After a fault a breaker's trip actuator throws its plunger forward. The operator must see that it has, and push it back with a thumb. Depths are behind the front panel's face, on the plunger's axis.
- Plunger: 6 mm round steel, its end 8.4 mm deep when set. It moves 8 mm forward with 40 N.
- Panel opening: 27.7 x 14.7 mm, centred on the plunger.
- Flush with the panel when set; no open gap round it when it stands out.
- It must not rub in the opening, since friction would slow the trip.
- A lever that moves with the plunger begins 23.8 mm deep.
- A steel frame plate, 11 mm to the left of the plunger's axis, begins 14.8 mm deep.
- It stays on the plunger through 10,000 trips.
- Flame-retardant material; 1,500 a year.

The button rides on the plunger alone. At 26.3 x 13.3 mm it has about 0.7 mm of air all round, so it adds mass to the trip but no friction.

Its sides run 13.8 mm back from the face, 1 mm short of the frame plate. Thrown 8 mm forward, it still reaches 5.8 mm into the panel, so the opening stays filled.

The grip is a hexagonal socket, 5.98 mm across flats at its mouth and 10.4 mm long, in a 9 mm boss. Six narrow flats press on the 6 mm plunger and yield a little, where a round bore with the same interference would strain the boss much more. The socket has only 0.1° of draft a side, on a polished core, which leaves 5.94 mm at its floor. That is 0.06 mm under the plunger, or 0.9%. The 0.6° of the other walls would narrow the floor to 5.76 mm, 4% under the plunger, and polycarbonate held at much over 1% cracks in time, so the button could come off. The socket's floor meets the plunger's end, which takes the thumb's push. The boss ends 18.8 mm deep, clear of the lever.

It is moulded in V0 polycarbonate. A pocket on each side of the socket and a smaller one ahead of it leave a 2 mm front skin over most of the face. Above and below the smaller one the plastic stays about 4 mm thick, so the visible face can sink slightly there.

The model, in CadQuery:

```python
"""Reset button. Stands out after a trip; pressing it sets the actuator's plunger back on its magnet. Its hexagon socket grips the plunger's nose, and it runs clear of the fascia.
x and z are measured from the plunger's axis; y runs back, and the panel's face is at y = -52.8."""

from math import cos, radians, sin, sqrt
import cadquery as cq


def polar(centre, radius, angle):
    return (centre[0] + radius * cos(radians(angle)), centre[1] + radius * sin(radians(angle)))


O = (0, 0)
DRAFT = 0.6
ROOT = 1.2
HATCHET = (4, 213)
HATCHET_RIM = 38
HATCHET_TIP = 118
TRIP_SHAFT = polar(HATCHET, HATCHET_RIM, HATCHET_TIP)
TRIP_TURN = 18
PADDLE_L = 16.5
PADDLE_END = polar(TRIP_SHAFT, PADDLE_L, -90 - TRIP_TURN / 2)  # latched
STEM_TIP = PADDLE_END[0] - 4
ROCKER = (STEM_TIP - 4, 215.5)
FASCIA_MID = -32
FASCIA_W = 278
FASCIA_Y = -51
CROWN = 2.5
OPTION_X = (29.5, 56.5)
RESET_Z = 193
RESET_H = 14


def hexagon(across_flats):
    return [polar(O, across_flats / 2 / cos(radians(30)), 60 * i) for i in range(6)]


PLUNGER_NOSE = 20


def crown_y(x, crown=CROWN):
    """The fascia's front at x."""
    radius = (FASCIA_W**2 / 4 + crown**2) / (2 * crown)
    return FASCIA_Y - crown + radius - sqrt(radius**2 - (x - FASCIA_MID) ** 2)


RESET = (sum(OPTION_X) / 2, RESET_Z)
RESET_W, RESET_GAP = OPTION_X[1] - OPTION_X[0], 0.7
RESET_RIM = -39
RESET_BOSS = -34
SOCKET_DRAFT = 0.1  # on a polished core: more would overstrain the plastic at the socket's floor

face, nose = crown_y(RESET[0]), ROCKER[0] - PLUNGER_NOSE
floor = face + 2

button = cq.Sketch().rect(RESET_W - RESET_GAP, RESET_H - RESET_GAP).vertices().fillet(0.5)
body = (
    cq.Workplane("XZ", origin=(0, RESET_RIM, 0))
    .placeSketch(button)
    .extrude(RESET_RIM - face, taper=DRAFT)
)

# a pocket on each side of the socket
corners = [(4.7, -1.6), (2.1, -4.6), (11.1, -4.6), (11.1, 4.6), (2.1, 4.6), (4.7, 1.6)]
outline = (
    cq.Sketch()
    .polygon(corners + corners[:1])
    .vertices("not (<X or >X)")
    .fillet(3)
    .reset()
    .vertices("<X or >X")
    .fillet(ROOT)
)
pocket = (
    cq.Workplane("XZ", origin=(0, RESET_RIM, 0))
    .placeSketch(outline)
    .extrude(RESET_RIM - floor, taper=DRAFT)
    .faces("<Y")
    .edges()
    .fillet(1)
)
body = body.cut(pocket).cut(pocket.mirror("YZ"))

boss = (
    cq.Workplane("ZX", origin=(0, RESET_RIM, 0))
    .circle(9 / 2)
    .extrude(RESET_BOSS - RESET_RIM, taper=DRAFT)
)
socket = (
    cq.Workplane("XZ", origin=(0, RESET_BOSS, 0))
    .polyline(hexagon(5.98))
    .close()
    .extrude(RESET_BOSS - nose, taper=SOCKET_DRAFT)
)
bore = (
    cq.Workplane("XZ", origin=(0, nose, 0))
    .circle(4.8 / 2)
    .extrude(nose - floor, taper=DRAFT)
    .faces("<Y")
    .edges()
    .fillet(1)
)

result = body.union(boss).cut(socket).cut(bore)
```
